A robot carries 16 litres of disinfectant in a tower above its electronics. This part bears the tank and keeps leaks away from what lies below.

- Datum: tower axis; z = 0 is the top of four 14 mm posts at x, y = ±100, which have M6 threads. M6 studs come down into them from above.
- A plastic rim also ends at z = 0. It is open over 232 mm square, and the tower's shell rises round it, 256 mm square inside.
- The shell has a drain slot in front, from z = 0 to z = 4.
- The tank stands on top, 244 mm across.
- Cables whose plugs need 14 mm pass at (-108, -86), (108, -86) and (-108, 86), in grommets for a 3 mm panel.
- Load: 600 N, from the full tank and the pressure of its lid seal.

Build 400 a year.

A leak has to run outward and never down, so I want one flat sheet with no opening except for studs and grommets. Stainless 304, 3 mm thick, stands standing liquid and suits the grommets. It is laser cut and deburred, so that no edge cuts hands, grommets or cables, and needs no further work.

The sheet is 244 mm square. It overlaps the rim by 6 mm all round, where silicone seals it, and stops 6 mm short of the shell. That leaves a gutter at the level of the drain slot, lower than the sheet's top, so a leak runs over the edge and out.

Four 6.6 mm holes let the studs clamp the sheet on the posts. Taken as a plate held only at these four corners, it sags about 1.3 mm under 600 N, at some 60 MPa; the rim helps further. The three cable holes are 14 mm, so the plugs pass.

Silicone seals these seven holes too. Some liquid stands on a flat sheet before it runs over the edge, and with only the rim sealed it would creep past studs and grommets to the electronics. So a 3 mm bead goes round each stud hole before the stud is screwed in, and over each grommet up to its cable once the cables are through. The tank bars the way to the grommets and its edge reaches over them, so the cables are drawn and sealed before it is set down, and it comes down while the silicone is soft.

The model, in build123d:

```python
"""Tower floor. Sealed with silicone to the rim and at its seven holes, so that a leak leaves by the weep slot and not through the base."""

from build123d import *

CUT = Mode.SUBTRACT


def corners(x, y):
    return [(-x, -y), (x, -y), (-x, y), (x, y)]


CLEAR = {3: 3.4, 4: 4.5, 6: 6.6, 8: 9.0}
TOWER_W = 262
TOWER_R = 45
RODS = corners(100, 100)
RISERS = corners(108, 86)[:3]
RISER_HOLE = 14
FRAME_T = 3
FLOOR_INSET = 9


def tower_outline(inset=0, mode=Mode.ADD):
    return RectangleRounded(TOWER_W - 2 * inset, TOWER_W - 2 * inset, TOWER_R - inset, mode=mode)


def holes(points, d):
    with Locations(*points):
        Circle(d / 2, mode=CUT)


def plate(sketch, thickness):
    with BuildPart() as part:
        extrude(sketch, amount=thickness)
    return part.part


with BuildSketch() as flat:
    tower_outline(FLOOR_INSET)
    holes(RODS, CLEAR[6])
    holes(RISERS, RISER_HOLE)

result = plate(flat.sketch, FRAME_T)
```
